A robot hand's control board needs a carrier that also keeps five actuators and their locating pins in place. Origin on the board's underside; x/y in mm, depths below it.

- Board outline: −34/−25, −12/−25, −12/−11, −2/−11, −2/−28.5, 6.5/−28.5, 10/−25, 29/−25, 35/−19, 35/11, 23/11, 23/24, −34/24. M2 screws at −30.5/−21.5, 25/−21.8, 19.8/20.5, −30.5/12.5. Solder stands up to 1 below it, inward of the mouths of the USB socket at 35/−2.5 and the power socket at −19/−25, and under the motor drivers at −21.3/10, −10.5/13.7, 12.2/13.7, 16.5/6 and 17/−20.
- Palm: M3 × 8 screws at 23.5/35 and −26/−31, entering 4 mm inserts; face 9 deep.
- Actuator backs: −26/16 at 4.1 deep, −8/19 at 6.8, 9/12 at 10.5, 27/0 at 14, 7/−22 at 11.6.
- Ends of the 3 mm pins, each of which sits 3 into the palm: −24/3 at 12.6 deep, −7.5/5 at 15.3, 8.4/−1.3 at 19, 25.4/−13.3 at 22.5, 21.7/−28 at 20.
- Each actuator weighs 18 g; their pull goes elsewhere. A USB plug pushes on the board with up to 35 N, along it and 3 above its underside.
- Indoors, 200 a year.

The nearest actuator lies only 4.1 mm under the board, which limits the floor to 3.5 mm. The actuators weigh under 1 N together; the largest load is the USB plug's 35 N, 12 mm above the palm. Even if one screw boss took it all, with its section modulus of 70 mm³, it would see 35 × 12 / 70 = 6 N/mm². Printed ABS holds about 15 between its layers, so it is enough. The tray prints with the board's seat on the bed and everything else rising from it.

Five pads reach down to 0.2 mm from the actuators' backs, so no case is squeezed. Five 5 mm posts end 0.6 mm short of the pins; a pin that works loose cannot leave its hole. The thumb's pin lies outside the board's outline, so the floor bulges out there to carry its post.

Two 9 mm bosses stand on the palm, 9 mm down, and are counterbored to leave 4 mm under the head: an M3 × 8 screw then fills its 4 mm insert. The board's M2 inserts go into the floor. Hollows 1.5 mm deep clear the solder under the USB and power sockets and the motor drivers.

CAD program (build123d, mm):

```python
"""Lower tray. Carries the board. Its pads hold the actuators down, and the flat ends of its posts keep their pins in."""

from collections import namedtuple
from build123d import *

PARTING_Y = 8
RECESS_D = 6
M3_CLEAR = 3.6
INSERT_L = {3: 4, 2: 3}  # heat-set inserts, by thread
BOSS_D = 8
FIT = 0.2
Fork = namedtuple("Fork", "pin half dome shroud", defaults=[(7.5, 5.4), 1.7])
ROOT_FORK, OUTER_FORK = Fork(20, 6.3), Fork(16, 5.6)
THUMB_ROOT_FORK, THUMB_OUTER_FORK = Fork(40, 15, (17, 7.2), 1.2), OUTER_FORK._replace(dome=(8.6, 7.4))
Hinge = namedtuple("Hinge", "bend slope lever fork entry play aim rake", defaults=[OUTER_FORK, -1, 0.3, (20, 0), 0])
Digit = namedtuple("Digit", "label root middle hinges rows tip_rows closed nail", defaults=[None, 0, 0])
DIGITS = {
    "index": Digit("Index finger", Pos(35.6, 5, 199.5) * Rot(Y=9), Pos(0.7, -5.7, 37.5) * Rot(X=19),
                   (Hinge(80, 32, 3.9, ROOT_FORK, entry=1), Hinge(70, 31, 4.9)), [
        (0, 0, -4, 23.5, 18, 2.7), (0, -0.5, 1, 22.5, 17.5, 2.6), (0.2, -1.3, 11, 19, 17, 2.2), (0.4, -2.5, 22, 18.5, 17, 2.1),
        (0.6, -4.5, 32, 19, 17, 2.1), (0.8, -8.5, 42, 18.5, 16.5, 2.1), (1.2, -16.5, 52, 17.5, 15, 2.1), (1.3, -25, 60.5, 16, 13.5, 2.1),
        (1.4, -30.5, 65.5, 14.5, 12, 2.1)]),
    "middle": Digit("Middle finger", Pos(10.7, 2.5, 202.5) * Rot(Y=2.5), Pos(-0.8, -5.3, 43) * Rot(X=14),
                    (Hinge(80, 39, 4.5, ROOT_FORK), Hinge(70, 33, 4.9)), [
        (0, -0.5, -4, 24, 18, 2.7), (0, -1.2, 1, 23, 17.5, 2.6), (0, -3, 10, 18.5, 16, 2.2), (-0.4, -4.2, 22, 18, 16, 2.1),
        (-0.6, -4.5, 33, 18.5, 16, 2.1), (-0.8, -6, 43, 19, 17, 2.1), (-1, -11.5, 54, 18.5, 16.5, 2.1), (-1, -18.3, 65.5, 17.5, 15, 2.1),
        (-1, -24.5, 73.5, 17, 14, 2.1), (-1, -28.5, 78, 15, 12.5, 2.1)]),
    "ring": Digit("Ring finger", Pos(-13.5, -0.5, 196) * Rot(Y=-4), Pos(0.3, -9, 39) * Rot(Y=4) * Rot(X=24),
                  (Hinge(72, 36, 5.2, ROOT_FORK), Hinge(70, 29, 5.3)), [
        (0, -0.5, -4, 22, 18, 2.7), (0, -1.4, 1, 21, 17.5, 2.5), (0, -3, 10.5, 18.5, 17, 2.2), (0, -4.5, 21, 18.5, 17.5, 2.1),
        (0, -6.7, 30, 19, 18, 2.1), (0.3, -9.5, 38, 19.5, 17.5, 2.1), (1, -15.5, 46, 18.5, 16.5, 2.1), (2, -25.5, 54, 17.5, 15, 2.1),
        (3.3, -34, 60, 16, 13.5, 2.1), (4.3, -39, 63, 14.5, 12, 2.1)]),
    "little": Digit("Little finger", Pos(-35.5, -4, 183.5) * Rot(Y=-8), Pos(1.2, -11, 31) * Rot(Y=6) * Rot(X=30),
                    (Hinge(72, 32, 4.9, ROOT_FORK), Hinge(70, 28, 5.2)), [
        (0, -1, -4, 20.5, 17, 2.6), (0, -1.6, 1, 19.5, 17, 2.4), (0, -4, 10.5, 17.5, 17, 2.2), (0.5, -6.7, 19.5, 17.5, 17, 2.1),
        (1.2, -10.5, 28.5, 19, 17, 2.1), (2.1, -17.5, 38.5, 17.5, 15, 2.1), (3.2, -26.5, 47, 15.5, 13.5, 2.1), (4, -32.5, 51, 14, 12, 2.1)]),
    "thumb": Digit("Thumb", Pos(49.5, -2, 123) * Rot(Z=-17) * Rot(Y=85) * Rot(Z=-5), Pos(-16, 0, 29) * Rot(Y=-30),
                   (Hinge(90, 31, 3.6, THUMB_ROOT_FORK, 1, 0.5, (42, -15), 8), Hinge(40, 20, 5.5, THUMB_OUTER_FORK, entry=1)), [
        (0, 0, -2, 48, 18.2, 2), (-2, -0.7, 6, 43, 20.3, 2.2), (-6.5, -1, 14, 33.5, 20.5, 2.3), (-12, -0.7, 22, 25, 19, 2.2), (-16.3, -0.1, 29.5, 19.5, 17.6, 2)], [
        (-15, 0, 27.5, 20.5, 18, 2), (-21, 0, 35.5, 20.5, 18, 2.1), (-32, 0.5, 46.5, 20, 17, 2.1), (-43, 1, 57, 19, 15.5, 2.1),
        (-49, 1, 62.5, 17.5, 13.5, 2.1)], closed=1, nail=-22),
}
FINGERS = ("index", "middle", "ring", "little")
CASE_W = 15
CASE_H = 21.5
CASE_L = 36.5
CASE_BACK = CASE_H - CASE_W / 2
LUG_AT = -CASE_L - 3
ROD_AHEAD = {"index": 6.1, "middle": 6.3, "ring": 7, "little": 7}  # of the knuckle's hinge line
FINGER_SETBACK, THUMB_SETBACK, THUMB_RISE, THUMB_MOUTH = 33, 28, 21, (2, -8.5, -6)
PIN_L, PIN_SEAT, PIN_END_PLAY, KEEPER_D, KEEPER_BACK = 16, 3, 0.6, 5, 1
BOARD = Location(Plane((0, 17, 125), x_dir=(-1, 0, 0), z_dir=(0, 1, 0)))
BOARD_R = 2.5
BOARD_OUTLINE = [(-34, -25), (-12, -25), (-12, -11), (-2, -11), (-2, -28.5), (6.5, -28.5), (10, -25), (29, -25), (35, -19), (35, 11), (23, 11), (23, 24), (-34, 24)]
BOARD_HOLES = [(-30.5, -21.5), (25, -21.8), (19.8, 20.5), (-30.5, 12.5)]
USB_AT = (35, -2.5)
POWER_AT = (-19, -25)
BRIDGES = [(-21.3, 10), (-10.5, 13.7), (12.2, 13.7), (16.5, 6), (17, -20)]  # the motor drivers
RELIEFS, RELIEF_DEPTH = [(USB_AT, (12, 10)), (POWER_AT, (6, 16)), *((at, (4, 4.6)) for at in BRIDGES)], 1.5
LOWER_T = 3.5
TRAY_SCREWS = [(23.5, 35), (-26, -31)]
TRAY_SCREW_L = 8
DOWN = (Align.CENTER, Align.CENTER, Align.MAX)


def point(frame, x=0, y=0, z=0):
    return (frame * Pos(x, y, z)).position


def case_place(name):
    digit = DIGITS[name]
    if name in FINGERS:
        return digit.root * Pos(0, -ROD_AHEAD[name], -FINGER_SETBACK)
    return Pos(point(digit.root, *THUMB_MOUTH)) * Rot(Y=90 - THUMB_RISE) * Pos(0, 0, -THUMB_SETBACK)


def pin_place(name):
    """The floor of an actuator's pocket under its rear lug; z points to the back."""
    return case_place(name) * Pos(0, -CASE_W / 2, LUG_AT) * Rot(X=-90)


def insert_hole(thread):
    """The pilot of a heat-set insert, down from z = 0, with room under it for the screw's tip."""
    return Solid.make_cylinder((thread + 1) / 2, INSERT_L[thread] + 0.8, Plane((0, 0, 0), z_dir=(0, 0, -1)))


def board_outline():
    with BuildSketch() as outline:
        Polygon(*BOARD_OUTLINE, align=None)
        fillet(outline.vertices(), BOARD_R)
    return outline.sketch


palm_face = PARTING_Y - BOARD.position.Y
thumb_lug = point(BOARD.inverse() * case_place("thumb"), z=LUG_AT)
with BuildPart() as tray:
    with BuildSketch():
        add(board_outline())
        for x, y in TRAY_SCREWS:
            SlotCenterPoint((0.85 * x, 0.8 * y), (x, y), BOSS_D)
        with Locations((thumb_lug.X, thumb_lug.Y + 1)):
            Circle(KEEPER_D / 2 + 2)
    extrude(amount=-LOWER_T)
    with Locations(TRAY_SCREWS):
        Cylinder((BOSS_D + 1) / 2, -palm_face, align=DOWN)
        CounterBoreHole(M3_CLEAR / 2, RECESS_D / 2, -palm_face - TRAY_SCREW_L + INSERT_L[3])
    for name in DIGITS:
        case = BOARD.inverse() * case_place(name)
        pad = case * Pos(0, CASE_BACK + FIT, -CASE_L + (10.5 if name in FINGERS else 13)) * Rot(X=-90)
        with BuildSketch(Plane(pad)):
            with Locations((0 if name in FINGERS else -2, 0)):
                RectangleRounded(7, 6, 1)
        extrude(amount=-pad.position.Z)
        post = BOARD.inverse() * pin_place(name) * Pos(0, KEEPER_BACK, PIN_L - PIN_SEAT + PIN_END_PLAY)
        with BuildSketch(Plane(post)):
            Circle(KEEPER_D / 2)
        extrude(amount=-post.position.Z)
    with Locations(BOARD_HOLES):
        add(insert_hole(2), mode=Mode.SUBTRACT)
    # Room for the solder under the sockets' legs and the drivers' thermal vias
    with BuildSketch():
        for at, size in RELIEFS:
            with Locations(at):
                RectangleRounded(*size, 1)
    extrude(amount=-RELIEF_DEPTH, mode=Mode.SUBTRACT)

result = tray.part
```
